Design the spring contact of an RJ45 jack that crosses over its neighbour, to cut crosstalk. Zero is its tail's centre line (x), the jack's face (y) and the board's top (z); mm.

- Tail: y 5.4, through a carrier floor 0.9 thick with a slot 0.7 x 0.5, then a 1.0 hole in a 1.6 board; soldered. It is pushed in from above and must hold until soldered.
- Plug end: one lane over, x +1.02, at most 0.5 wide. Under its preload it lies along a line through y 2.6, z 5.3 that rises 19.5 degrees to the rear, and ends in a 0.6 wide comb slot at y 9.6 to 10.8.
- The neighbour swaps lanes beneath it between y 3.5 and 5.3; keep 0.3 clear. Other contacts stand at 1.02 pitch.
- Force on the plug: 1 to 2 N. Current 0.5 A.
- Precious metal can only be plated over the whole part.
- Needed: 1,440,000 a year.

A contact that gives 1 to 2 N on every plug needs a long, soft spring in very little room. I use spring-temper phosphor bronze, 0.5 mm thick, stamped and formed in a progressive die and gold plated all over.

The leg rises from the tail, jogs forward to y 2.6, climbs to a knee at z 5.3 and turns back at 22.5 degrees. All of it above the carrier's floor flexes. I estimate 1.0 to 1.95 N over the range of plugs, to be tested. This counts on a preload of about 0.5 N at the comb. An arm formed along the 19.5 degree line would have no preload and press the plug less than I estimate. The free arm must stand higher, by about 0.9 mm at the comb for each newton of preload there. I form it 3 degrees steeper than the line, which lifts it 0.46 mm at the comb's rear edge, 8.7 mm from the knee. The comb presses it down to the line, with its tip at y 11.4. The program draws the free arm; the force test settles its angle. Bends have an inside radius of 1 mm, twice the thickness.

The strip is 0.65 mm wide at the root, which leaves 0.37 mm to the next lane. It narrows to 0.46 mm while it changes lanes between y 3.55 and 5.3, so it runs freely in the comb. A collar 1 mm wide takes the pressing tool, and barbs 0.9 mm across bite into the 0.7 mm slot.

CAD program (CadQuery, mm):

```python
"""Long contact, drawn free; the comb presses its arm down, and so preloads it."""

from math import cos, radians, tan
import cadquery as cq

LEAD_L = 3
BITE, FUNNEL = 0.1, 0.3  # of each barb in the wall of its slot, and the slot's lead-in
CONTACT_PITCH = 1.02
CONTACT_W = 0.46
CONTACT_T = 0.5
CONTACT_R = 1
ROOT_W, CROSS_Y = 0.65, (3.55, 5.3)  # a spring is wide at its root, and narrows as it changes lanes
KNEE_Y, KNEE_Z, CONTACT_SLOPE, TIP_Y = 2.6, 5.3, 19.5, 11.4  # the arm as the comb holds it
FREE_LIFT = 3  # degrees that the free arm stands above that slope, for 0.5 N of preload; 0 draws it as held
TAIL_Y, TAIL_SHIFT, JOG_Z, JOG_TOP = (5.4, 2.9, 4.15), (-1, 1, 0), 2.2, (3, 3.25)  # for the jack's three kinds of contact: long (this one, the first values), short and straight; the short one has no jog, so JOG_TOP skips it
GRIP_H, GRIP_W, COLLAR_W, COLLAR_H = 0.9, 0.7, 1, 0.3  # each tail is pressed home by its collar


def across(y):
    """The x-z workplane at depth y; its normal points to the front."""
    return cq.Workplane("XZ", origin=(0, y, 0))


def straight(w, t, start, end, x=0):
    """A flat length of strip, w wide about x, from the ends of its middle line."""
    way = (end - start).normalized()
    side = cq.Vector(-way.y, way.x) * (t / 2)
    corners = [start + side, end + side, end - side, start - side]
    return cq.Workplane("YZ", origin=(x, 0, 0)).polyline(corners).close().extrude(w / 2, both=True)


def bent(w, t, r, *corners):
    """A bent strip, w wide, from the corners of its middle line; r is the inside radius."""
    points = [cq.Vector(corner) for corner in corners]
    strip = cq.Workplane("YZ")
    start = points[0]
    for before, corner, after in zip(points, points[1:], points[2:]):
        come, go = (corner - before).normalized(), (after - corner).normalized()
        half = come.getAngle(go) / 2
        reach = (r + t / 2) * tan(half)
        bend_start, bend_end = corner - come * reach, corner + go * reach
        centre = corner + (go - come).normalized() * ((r + t / 2) / cos(half))
        a, m, b = ((p - centre).normalized() for p in (bend_start, corner, bend_end))
        inner, outer = centre + a * r, centre + b * (r + t)
        bend = (
            cq.Workplane("YZ")
            .moveTo(inner.x, inner.y)
            .threePointArc(centre + m * r, centre + b * r)
            .lineTo(outer.x, outer.y)
            .threePointArc(centre + m * (r + t), centre + a * (r + t))
            .close()
            .extrude(w / 2, both=True)
        )
        strip = strip.union(straight(w, t, start, bend_start)).union(bend)
        start = bend_end
    return strip.union(straight(w, t, start, points[-1]))


def barbed_tail(w, slot, z0, z1, top):
    """Outline of a pointed solder tail, with a pair of barbs from z0 to z1 that are pressed down into a slot."""
    crest, land = slot / 2 + BITE, (z0 + z1) / 2
    side = [(w / 4, -LEAD_L), (w / 2, w - LEAD_L), (w / 2, z0), (crest, land), (crest, z1), (w / 2, z1), (w / 2, top)]
    return side + [(-x, z) for x, z in reversed(side)]


def on_arm(y):
    """The point on the middle line of the free arm that lies at depth y once the comb holds it."""
    free = radians(CONTACT_SLOPE + FREE_LIFT)
    reach = (y - KNEE_Y) * cos(free) / cos(radians(CONTACT_SLOPE))
    return KNEE_Y + reach, KNEE_Z + reach * tan(free)


leg = [(TAIL_Y[0], JOG_Z), (KNEE_Y, JOG_TOP[0]), on_arm(KNEE_Y)]
tip = cq.Vector(on_arm(TIP_Y))
shift = TAIL_SHIFT[0]

tail_y, tip_x = leg[0][0], -shift * CONTACT_PITCH
way = (tip - cq.Vector(leg[-1])).normalized()
start, end = (cq.Vector(on_arm(y)) for y in CROSS_Y)
run = (end - start).Length

root = bent(ROOT_W, CONTACT_T, CONTACT_R, (tail_y, GRIP_H), *leg, start)
crossing = (
    cq.Workplane(cq.Plane(origin=(0, start.x, start.y), xDir=(1, 0, 0), normal=(0, -way.y, way.x)))
    .polyline([(-ROOT_W / 2, 0), (ROOT_W / 2, 0), (tip_x + CONTACT_W / 2, run), (tip_x - CONTACT_W / 2, run)])
    .close()
    .extrude(CONTACT_T / 2, both=True)
)
arm = straight(CONTACT_W, CONTACT_T, end, tip, tip_x)
tail = (
    across(tail_y)
    .polyline(barbed_tail(ROOT_W, GRIP_W, 0, GRIP_H - FUNNEL, GRIP_H))
    .close()
    .extrude(CONTACT_T / 2, both=True)
)
collar = (
    across(tail_y)
    .moveTo(0, GRIP_H + COLLAR_H / 2)
    .rect(COLLAR_W, COLLAR_H)
    .extrude(CONTACT_T / 2, both=True)
)

result = root.union(crossing).union(arm).union(tail).union(collar)
```
